A parallel gripper on our robot needs fingers for round steel parts, 110 to 130 mm across and up to 35 kg, which lie along the tool's axis and are held by one end.

Datum is the centre of a jaw's front face, 68 mm wide and 42 high. It has two M6 threads, 16 mm to either side of centre and 13 mm towards the tool's axis. Closing, each jaw centre moves from 64 to 44 mm off that axis and presses with 1,750 N. The part may begin no nearer than 20 mm to the jaw face. Hardened serrated pads are in stock, 13 mm across and 4 high, with an M8 stud 7 mm long.

Parts are wet with detergent. The fingers count as payload. Two a robot, 3,000 a year.

A V of 120° centres every diameter with the same finger. At 110 mm the jaw stands 48 mm off the axis and at 130 about 60, inside its stroke. The contact moves only from 34 to 40 mm along the flank, so one pad position at 35 mm serves the whole range.

Each finger has four pads, two a flank and 56 mm apart along the part, which keeps a long part from tipping. With the last pair near the tip, the finger is 90 mm long.

The rest follows from the two screws. The foot is 12 mm thick and reaches down past them, while the arm stays above, so a key gets to the heads. If the front pads took all 1,750 N, the arm's root would see about 25 MPa, which 6061-T6 carries easily at little weight. It's milled from a block in four set-ups, tapped for the pads in a jig, and anodised.

CAD program (build123d, mm):

```python
"""Finger."""

import math
from collections import namedtuple
from types import SimpleNamespace as Sizes
from build123d import *

def polar(radius, angle, centre=(0, 0)):
    return (centre[0] + radius * math.cos(math.radians(angle)), centre[1] + radius * math.sin(math.radians(angle)))


def grid(us, vs):
    return [(u, v) for u in us for v in vs]


def oblong(u0, u1, v0, v1, r):
    return [(u0, v0, r), (u1, v0, r), (u1, v1, r), (u0, v1, r)]


Flat = namedtuple("Flat", "way level corners rise", defaults=[10])
Seat = namedtuple("Seat", "way top floor d points lead", defaults=[[(0, 0)], 0])  # with a lead-in it is an H7 fit
Holes = namedtuple("Holes", "way level points d depth kind head pitch", defaults=["through", None, None])
Undercut = namedtuple("Undercut", "way level width d points orbit", defaults=[[], 0])  # bolt seats behind a flange
PITCH = {3: 0.5, 4: 0.7, 5: 0.8, 6: 1, 8: 1.25, 10: 1.5, 12: 1.75, 16: 2}
DRILL_POINT = math.tan(math.radians(20))
FINGER = Sizes(length=90, width=84, foot=12, face=-2, back=28, screws=grid((-16, 16), (-13,)), apex=20, slope=30, pad_offset=35, pads=grid((27, 83), (0,)))
FINGER_PROFILE = [(0, -21), (FINGER.foot, -21), (FINGER.foot, FINGER.face, 10.5), (FINGER.length, FINGER.face), (FINGER.length, FINGER.back), (0, FINGER.back)]
FINGER_VEE = [(0, FINGER.apex, 11), *((y, z, 11) for y, z in (polar(60, 180 + FINGER.slope, (0, FINGER.apex)), (-52, -32), (52, -32), polar(60, -FINGER.slope, (0, FINGER.apex))))]
PAD_AT = [Pos(0, 0, FINGER.apex) * Rot(-s * FINGER.slope, 0, 0) * Pos(0, s * FINGER.pad_offset, 0) for s in (1, -1)]
PAD_CUTS = [Holes("-Z", 0, FINGER.pads, 8, 9, "tap")]
FINGER_CUTS = [Flat("+X", FINGER.foot, FINGER_VEE, FINGER.length), Holes("-X", 0, FINGER.screws, 6.6, FINGER.foot)]
FLOOR = Location()
WAYS = {"+X": (1, 0, 0), "-X": (-1, 0, 0), "+Y": (0, 1, 0), "-Y": (0, -1, 0), "+Z": (0, 0, 1), "-Z": (0, 0, -1)}
CUT = Mode.SUBTRACT


def point(axis, level, u=0, v=0):
    return Vector({"X": (level, u, v), "Y": (u, level, v), "Z": (u, v, level)}[axis[-1]])


def at(way, level, u=0, v=0, turn=0):
    """A place whose z looks along way."""
    return Location(Plane(point(way, level, u, v), x_dir=(0, 1, 0) if way[1] == "X" else (1, 0, 0), z_dir=WAYS[way])) * Rot(0, 0, turn)


def spots(way, level, points):
    return [at(way, level, *p) for p in points]


def rounded(corners, inset=0, least=1):
    """Start, middle and end of the arc at each corner (u, v, radius) of a polygon, drawn inset further in."""
    pts = [Vector(c[0], c[1]) for c in corners]
    sense = math.copysign(1, sum(a.cross(b).Z for a, b in zip(pts, pts[1:] + pts[:1])))
    arcs = []
    for k, corner in enumerate(corners):
        a, b = (pts[k] - pts[k - 1]).normalized(), (pts[(k + 1) % len(pts)] - pts[k]).normalized()
        na, nb = Vector(-a.Y, a.X) * sense, Vector(-b.Y, b.X) * sense
        tip, bend = pts[k] + (na + nb) * (inset / (1 + na.dot(nb))), math.atan2(a.cross(b).Z, a.dot(b))
        if len(corner) < 3 or not corner[2]:
            arcs.append([tip])
            continue
        r = max(corner[2] - inset * math.copysign(1, bend * sense), least)
        reach = r * math.tan(abs(bend) / 2)
        arcs.append([tip - a * reach, tip + (b - a).normalized() * (r / math.cos(bend / 2) - r), tip + b * reach])
    return arcs


def sketch(axis, level, corners, inset=0):
    arcs = [[point(axis, level, p.X, p.Y) for p in arc] for arc in rounded(corners, inset)]
    edges = []
    for arc, following in zip(arcs, arcs[1:] + arcs[:1]):
        edges += [Edge.make_three_point_arc(*arc)] if len(arc) == 3 else []
        edges.append(Edge.make_line(arc[-1], following[0]))
    return Face(Wire(edges))


def prism(axis, start, end, corners, mode=Mode.ADD, inset=0):
    return extrude(sketch(axis, start, corners, inset), end - start, dir=point(axis, 1), mode=mode)


def hole_profile(holes):
    r, depth = holes.d / 2, holes.depth
    top = [(0, 10), (holes.head[0] / 2, 10), (holes.head[0] / 2, -holes.head[1]), (r, -holes.head[1])] if holes.head else [(0, 0.5), (r, 0.5)]
    if "through" in holes.kind:
        return top + [(r, -depth - 0.5), (0, -depth - 0.5)]
    if "jig" in holes.kind:
        return top + [(r, -depth), (0, -depth - 0.6 * r)]
    pitch = holes.pitch or PITCH[holes.d]
    core, drilled = (r - pitch / 2, depth + 2 * pitch) if holes.kind == "tap" else (r - 0.1, depth + 1)
    return top + [(r, -depth), (core, -depth), (core, -drilled), (0, -drilled - core * DRILL_POINT)]


def revolved(profile):
    return Solid.revolve(sketch("Y", 0, profile), 360, Axis.Z)


def cutters(cut):
    """The solids that a machined feature takes away."""
    up = Vector(WAYS[cut.way])
    if isinstance(cut, Flat):
        return [Solid.extrude(sketch(cut.way, cut.level, cut.corners), up * cut.rise)]
    if isinstance(cut, Seat):
        r, h = cut.d / 2, abs(cut.top - cut.floor)
        mouth = [(r, h - cut.lead), (r + cut.lead, h)] if cut.lead else [(r, h)]
        return [place * revolved([(0, 0), (r, 0), *mouth, (0, h)]) for place in spots(cut.way, cut.floor, cut.points)]
    if isinstance(cut, Undercut):
        disc = revolved(oblong(max(cut.orbit - cut.d / 2, 0), cut.orbit + cut.d / 2, -cut.width, 0, 0))
        return [place * disc for place in spots(cut.way, cut.level, cut.points or [(0, 0)])]
    return [place * revolved(hole_profile(cut)) for place in spots(cut.way, cut.level, cut.points)]


def machine(cuts, frame=FLOOR):
    """Faces, seats and holes, in their order."""
    for cut in cuts:
        add([frame * tool for tool in cutters(cut)], mode=CUT)


with BuildPart() as finger:
    prism("Y", -FINGER.width / 2, FINGER.width / 2, FINGER_PROFILE)
    machine(FINGER_CUTS)
    for place in PAD_AT:
        machine(PAD_CUTS, place)

result = finger.part
```
